Needed: the piece that holds two small servos up against the underside of a rover's deck.

- The servo cases lie side by side with their undersides level. Each is 23.2 mm long, and they reach from 5.5 to 27.7 mm either side of the centre line.
- Two 4-40 screws (2.84 mm, heads 5.3 mm across and 1.7 mm high) come up from below on the centre line. They are 9.5 mm apart, centred on the cases' length.
- Each screw is tightened to 0.1 N m.
- The floor is 23.4 mm below the cases, and 15 mm must stay free under the screw heads.
- Pupils remove and refit it about ten times a year, indoors.
- Yearly need: 5,000.

Both cases present flat, level faces, so a flat plate will hold them. I laser-cut it from 4.5 mm plywood. With the screw heads it takes up 6.2 mm and leaves about 17 mm to the floor.

At 50 × 23 mm it covers 19.5 mm of each case's depth and almost the full length. The two 3.2 mm holes clear the screws, and the corners have a 2 mm radius.

The section to check runs through both holes. At 0.1 N m a screw pulls about 0.1/(0.2 × 0.00284) = 176 N. As the plate bends, the cases bear near their inner edges, 5.5 mm from the screws. The stress is then 176 × 5.5/((23 − 6.4) × 4.5²/6) = 17 N/mm², which birch plywood takes if its face grain runs along the 50 mm. The screw heads may mark the wood, so the torque should not go higher.

CAD program (CadQuery, mm):

```python
"""Clamp plate."""

import cadquery as cq

PLY = 4.5  # sanded birch plywood
HOLE_4 = 3.2
CLAMP_W, CLAMP_L, CLAMP_R, CLAMP_SCREWS = 50, 23, 2, 9.5

plate = (
    cq.Workplane("XY")
    .rect(CLAMP_W, CLAMP_L)
    .extrude(PLY)
    .edges("|Z")
    .fillet(CLAMP_R)
    .faces(">Z")
    .workplane(origin=(0, 0, PLY))
    .pushPoints([(0, -CLAMP_SCREWS / 2), (0, CLAMP_SCREWS / 2)])
    .hole(HOLE_4)
)

result = plate
```
